We need a short leg that joins a leaning frame to its front feet. Take the top of the foot pad as datum: it is level and measures 101.6 mm along the machine by 108 mm front to back.

Above it is the underside of the front beam, 101.6 mm deep, with its long edges rounded to a radius of 12.7 mm. The beam leans back 20 degrees, so its underside rises towards the front. Measured along the lean, the gap is 43.7 mm at the middle. An M20 levelling stud comes up through the centre of the pad and can stand 17 mm above it.

Assume the 4.35 t of machine and sheet rests on only four of its ten feet, about 11 kN on this one, acting upright. The leg is welded at both ends and painted with the frame. Three per machine, 75 a year.

The levelling stud needs somewhere to go, so the leg has to be hollow. A piece of 101.6 mm square tube, 5 mm wall, leaves the stud's 17 mm free inside.

The top is sawn square to meet the beam, and the bottom is cut at 20 degrees to sit on the level pad. That makes the front wall about 62 mm long and the rear wall 25 mm, with 43.7 mm at the middle. Cut on the slant, the section measures 101.6 / cos 20 = 108 mm front to back, the same as the pad. At the top only the side walls touch the beam's flat underside. The front and rear walls stand under its rounded edges, with a gap of 2.6 mm at their inner faces that widens outward, and the weld has to fill it.

Under 11 kN the tube sees about 6 MPa in compression. The lean adds a lever of 43.7 x sin 20 = 15 mm and some 3 MPa of bending. Strength is no issue, so I use S235, which welds well.

The part in OpenSCAD (millimetres):

```openscad
// Front leg. x runs up the lean from the middle of the pad's top, y along the machine, and z to the front, square to the lean.

$fn = 96;

POST = 101.6;
POST_TUBE = [POST, POST, 5];  // width, height, wall
BEARER_TUBE = [76.2, 44.45, 5];
LEAN = 20;
TABLE_Z = 370;
GRID_T = 25.4;
FACE_W = -GRID_T - BEARER_TUBE[1];
POST_W = FACE_W - POST / 2;
BOTTOM_V = -205;
SOLE_Z = 95;

module rounded_rectangle(width, height, radius) {
    offset(r = radius)
        square([width - 2 * radius, height - 2 * radius], center = true);
}

// Box section along x from 0; a bevel leans that end's cut about y.
module tube(section, length, bevels = [0, 0]) {
    width = section[0];
    height = section[1];
    wall = section[2];
    a = height * tan(bevels[0]);
    b = height * tan(bevels[1]);

    intersection() {
        translate([-height, 0, 0])
            rotate([90, 0, 90])
                linear_extrude(height = length + 2 * height)
                    difference() {
                        rounded_rectangle(width, height, 2 * wall);
                        rounded_rectangle(width - 2 * wall, height - 2 * wall, wall);
                    }
        rotate([90, 0, 0])
            linear_extrude(height = 2 * width, center = true)
                polygon([[-a, -height], [length - b, -height], [length + b, height], [a, height]]);
    }
}

SOLE_V = (SOLE_Z - TABLE_Z - POST_W * sin(LEAN)) / cos(LEAN);

tube(POST_TUBE, BOTTOM_V - SOLE_V, bevels = [-LEAN, 0]);
```
